A ledge inside each end wall of a small plastic robot holds a ball caster. The wall is moulded in ABS without lifters, so the ledge can't be part of it. Distances x run outward from the robot's centre, z up from the wall's lower edge.

- Wall: 57 mm wide, inner face at x 75.9 at the foot and 75.5 at the top, outer face at x 79.5. Its lower outside edge is rounded to 5.5 mm.
- Caster: hangs below, centred at x 69.5, with a 4.8 mm pilot 2 mm long and M2.5 screws at 20 mm to each side.
- Other casters, with M3 screws 20 to 40 mm apart, should fit too.
- Load: 6.5 N upward from the ball.
- The joint is permanent and made by hand.
- 10,000 a year, for indoor use.

ABS matches the wall, so solvent cement can join the two. The ledge is a 4 mm plate, 57 mm wide, starting at x 62.5.

Cement on a butt edge alone would be loaded in peel, so two dovetail tongues, 26 mm apart, slide up into the wall. They are 10.5 mm wide at the back, 14 mm high and tapered, and 0.05 mm is left for cement. The ball's load drives them against the grooves' closed ends. The moment is 6.5 N x 6.4 mm = 42 N mm. Even if only the plate's depth at the two 8.4 mm necks carries it, the stress is about 1 MPa.

They reach x 77.7 and leave about 1.8 mm of wall outside them. Their lower edge follows the wall's 5.5 mm round.

A 5 mm hole takes the pilot. Slots 3.4 mm wide take the screws, at any spacing from about 17 to 45 mm. Everything draws straight up, so a plain two-plate mould makes it.

The part in FreeCAD (millimetres):

```python
"""Caster flange."""

import math
import FreeCAD as App
import Part
from FreeCAD import Vector

DRAFT = 1
FINE_DRAFT = 0.6
FINE_SLOPE = math.tan(math.radians(FINE_DRAFT))
WALL = 4
FRAME_H = 40
DECK_UNDER = FRAME_H - WALL
FLAP_OUT = 79.5
FLAP_IN = FLAP_OUT - WALL
FLAP_W = 57
FLAP_CORNER = 5
BEND_IN = 1.5
FLANGE_IN = 62.5
DOVETAIL_PITCH = 26
DOVETAIL_W = 10.5
DOVETAIL_H = 14
DOVETAIL_BACK = 77.7
DOVETAIL_ANGLE = 25
CASTER_X = 69.5
FLANGE_HOLE, FLANGE_SLOT, FLANGE_SLOT_W = 5, (6.5, 24.5), 3.4
FLAP_FOOT = FLAP_IN + DECK_UNDER * FINE_SLOPE
BEND_OUT = WALL + BEND_IN


def line(start, end):
    return Part.LineSegment(start, end).toShape()


def arc(start, middle, end):
    return Part.Arc(start, middle, end).toShape()


def tapered(profile, height, taper):
    """A solid up from z = 0; profile(inset) gives its outline, drawn in by inset."""
    top = profile(height * math.tan(math.radians(taper)))
    top.translate(Vector(0, 0, height))
    return Part.makeLoft([profile(0), top], True, True)


def under_bend():
    """What lies outside the round along the end wall's lower edge."""
    x, y = FLAP_OUT - BEND_OUT, -FLAP_W
    diagonal = BEND_OUT * math.sqrt(0.5)
    foot = Vector(x, y, 0)
    side = Vector(x + BEND_OUT, y, BEND_OUT)
    outer_top = Vector(x + 2 * BEND_OUT, y, BEND_OUT)
    outer_bottom = Vector(x + 2 * BEND_OUT, y, -BEND_OUT)
    inner_bottom = Vector(x, y, -BEND_OUT)
    corner = Part.Wire([
        arc(foot, Vector(x + diagonal, y, BEND_OUT - diagonal), side),
        line(side, outer_top),
        line(outer_top, outer_bottom),
        line(outer_bottom, inner_bottom),
        line(inner_bottom, foot),
    ])
    return Part.Face(corner).extrude(Vector(0, 2 * FLAP_W, 0))


def dovetails(front):
    """A caster flange's two tapered tongues from x = front outward."""
    angle = math.radians(DOVETAIL_ANGLE)

    def outline(inset):
        near, back = front + inset, DOVETAIL_BACK - inset
        side = DOVETAIL_W / 2 - inset / math.cos(angle)
        neck = side - (DOVETAIL_BACK - near) * math.tan(angle)
        wide = side - inset * math.tan(angle)
        return Part.makePolygon([
            Vector(near, -neck, 0),
            Vector(back, -wide, 0),
            Vector(back, wide, 0),
            Vector(near, neck, 0),
            Vector(near, -neck, 0),
        ])

    tongue = tapered(outline, DOVETAIL_H, FINE_DRAFT)
    return [tongue.translated(Vector(0, y, 0)) for y in (-DOVETAIL_PITCH / 2, DOVETAIL_PITCH / 2)]


def slot_outline(inset):
    r = FLANGE_SLOT_W / 2 - inset
    low = FLANGE_SLOT[0] + FLANGE_SLOT_W / 2
    high = FLANGE_SLOT[1] - FLANGE_SLOT_W / 2
    a, b = Vector(CASTER_X + r, low, 0), Vector(CASTER_X + r, high, 0)
    c, d = Vector(CASTER_X - r, high, 0), Vector(CASTER_X - r, low, 0)
    return Part.Wire([
        line(a, b),
        arc(b, Vector(CASTER_X, high + r, 0), c),
        line(c, d),
        arc(d, Vector(CASTER_X, low - r, 0), a),
    ])


def flange_openings():
    """The hole for the caster's pilot, and the slots for its screws."""
    r = FLANGE_HOLE / 2
    hole = Part.makeCone(r, r - WALL * math.tan(math.radians(DRAFT)), WALL, Vector(CASTER_X, 0, 0))
    slot = tapered(slot_outline, WALL, DRAFT)
    return [hole, slot, slot.mirror(Vector(0, 0, 0), Vector(0, 1, 0))]


def plan(inset):
    """The flange's outline, with its two inner corners rounded."""
    low, high, half = FLANGE_IN + inset, FLAP_FOOT - inset, FLAP_W / 2 - inset
    x, y = FLANGE_IN + FLAP_CORNER, FLAP_W / 2 - FLAP_CORNER
    diagonal = (FLAP_CORNER - inset) * math.sqrt(0.5)
    a, b = Vector(high, -half, 0), Vector(high, half, 0)
    c, d = Vector(x, half, 0), Vector(low, y, 0)
    e, f = Vector(low, -y, 0), Vector(x, -half, 0)
    return Part.Wire([
        line(a, b),
        line(b, c),
        arc(c, Vector(x - diagonal, y + diagonal, 0), d),
        line(d, e),
        arc(e, Vector(x - diagonal, -y - diagonal, 0), f),
        line(f, a),
    ])


def make_caster_flange():
    """At the front end wall; the origin is the robot's centre, level with the wall's lower edge. The caster's load presses its tongues against the ends of their grooves."""
    flange = tapered(plan, WALL, FINE_DRAFT)
    flange = flange.multiFuse(dovetails(FLAP_IN)).removeSplitter()
    top_edges = [e for e in flange.Edges if e.CenterOfMass.z > DOVETAIL_H - 0.01]
    flange = flange.makeChamfer(0.4, top_edges)
    flange = flange.cut(under_bend())
    for opening in flange_openings():
        flange = flange.cut(opening)
    return flange.removeSplitter()


result = make_caster_flange()
Part.show(result)
```
